The handle of a breaker is carried by a steel yoke with two legs, which rocks on one short pivot at each side. Design this pivot.

- Datum: inner face of the side plate, which is 1.5 mm thick and has a 3.1 mm hole for the pivot.
- The yoke's leg runs from 0.2 to 1.7 mm inside that face. It has a slot 5.16 mm wide, open toward the panel, whose round end rests on the pivot. The yoke is dropped on from the front.
- Springs sweep past from 2.1 mm inside the face, so nothing may cross from plate to plate.
- Outside the plate 1 mm is free.
- The yoke swings 30° and presses on each pivot with up to about 340 N during reset, an estimate.
- 8,000 operations, with no access for repair.
- 100,000 a year, two in each breaker.

Because springs sweep the space between the plates, a through pin is ruled out and each side gets its own stud, held from one end only.

The bearing is 5 mm in diameter and 1.7 mm long, so it carries the leg's full thickness and stops 0.4 mm short of the springs. The leg presses on it with 340 / (5 × 1.5) = 45 MPa.

A 3 mm tenon passes through the plate and is riveted to a head of 4.4 × 0.7 mm. The load acts about 0.95 mm from the plate's face: 340 × 0.95 / 2.65 = 122 MPa in the tenon, even without the help of the shoulder that is drawn against the plate.

The bearing must resist wear while the tenon must spread without cracking. Case-hardening steel allows both: only the bearing is hardened, 0.3 mm deep. The stud is cold headed from 3 mm wire, with the bearing as its head, so nothing is cut away.

CAD program (OpenSCAD, mm):

```openscad
// Yoke stud.

$fn = 96;

STEEL_T = 1.5;
TENON_D = 3;
STUD_D = 5;
SET_HEAD = [4.4, 0.7];  // diameter, length
FRAME_X = 14.3;
YOKE_X = 12.6;

shoulder_z = YOKE_X - FRAME_X;
head_z = STEEL_T;
top_z = head_z + SET_HEAD[1];

rotate_extrude()
    polygon([
        [0, shoulder_z],
        [STUD_D / 2, shoulder_z],
        [STUD_D / 2, 0],
        [TENON_D / 2, 0],
        [TENON_D / 2, head_z],
        [SET_HEAD[0] / 2, head_z],
        [SET_HEAD[0] / 2, top_z],
        [0, top_z]
    ]);
```
